A drone's spray tank hangs from its four slanting legs, each a 20 mm tube, and this part makes the link at each leg. The tank offers an M5 thread whose face is square to the leg and 50 mm from the leg's axis; taking that face as zero and measuring up the leg, the tube has a 3.1 mm hole at 6 mm, a quarter turn from the direction of the tank. In a hard landing the full tank and the batteries on it pull down with 160 N per link; the links get wet with chemicals, must not creep down the leg, and number 800 a year.

The pull acts on an arm, so bending in the lug decides its thickness. From the screw to the collar's edge is 50 − 13.5 = 36.5 mm. With a lug of 14 × 6 mm the stress is 160 × 36.5/84 = 70 MPa, safe in 6061-T6, which is then anodised against the chemicals.

The collar is 27 mm across and 12 mm high, twice the lug's height, for a longer grip on the tube. Its bore is 20.2 mm, chamfered at the top, and slit through an ear on the side away from the tank. An M3 screw across the ear pinches it. A second M3 thread at mid-height, 6 mm up, takes a screw whose tip enters the tube's hole. The collar cannot slide even if the pinch loosens.

The lug's underside is level with the collar's and lies flat on the tank's thread face. Its 6 mm hole gives an M5 screw 0.5 mm of play all round for the tank's moulding tolerance. Fillets of 4.5 mm join lug and ear to the collar.

The model, in OpenSCAD:

```openscad
// Tank bracket. z along the leg, from its underside.

$fn = 96;

CLEAR = 3.4;  // clearance hole, M3
LEAD_IN = 0.5;  // chamfer on what is pushed together
SLIT_W = 1.2;
BRACKET_D = 27;
BRACKET_T = 12;
BRACKET_REACH = 50;
BRACKET_LUG_W = 14;
BRACKET_LUG_T = 6;
BRACKET_EAR = 21;
BRACKET_BORE = 20.2;
HANGER_HOLE_D = 6;
BRACKET_EAR_W = 12;
BRACKET_SCREW_X = BRACKET_EAR - 4.5;
FILLET_R = 4.5;
eps = 0.01;

module bracket_outline(lug = true) {
    offset(r = -FILLET_R) offset(delta = FILLET_R) {
        circle(d = BRACKET_D);
        translate([0, -BRACKET_EAR_W / 2])
            square([BRACKET_EAR, BRACKET_EAR_W]);
        if (lug)
            hull()
                for (x = [-BRACKET_REACH, 0])
                    translate([x, 0]) circle(d = BRACKET_LUG_W);
    }
}

module bracket() {
    difference() {
        union() {
            linear_extrude(BRACKET_LUG_T) bracket_outline();
            linear_extrude(BRACKET_T) bracket_outline(false);
        }

        // bore, with its lead-in
        translate([0, 0, -eps])
            cylinder(d = BRACKET_BORE, h = BRACKET_T + 2 * eps);
        translate([0, 0, BRACKET_T - LEAD_IN])
            cylinder(r1 = BRACKET_BORE / 2, r2 = BRACKET_BORE / 2 + LEAD_IN + eps, h = LEAD_IN + eps);

        // slit
        translate([0, -SLIT_W / 2, -eps])
            cube([BRACKET_EAR + eps, SLIT_W, BRACKET_T + 2 * eps]);

        // hanger hole
        translate([-BRACKET_REACH, 0, -eps])
            cylinder(d = HANGER_HOLE_D, h = BRACKET_T + 2 * eps);

        // clamping screw
        translate([BRACKET_SCREW_X, 0, BRACKET_T / 2]) {
            rotate([90, 0, 0]) cylinder(d = CLEAR, h = 10);
            rotate([-90, 0, 0]) cylinder(r = 1.5, h = 10);  // M3
        }

        translate([0, 0, BRACKET_T / 2])
            rotate([90, 0, 0]) cylinder(r = 1.5, h = BRACKET_D);  // M3, locating screw
    }
}

bracket();
```
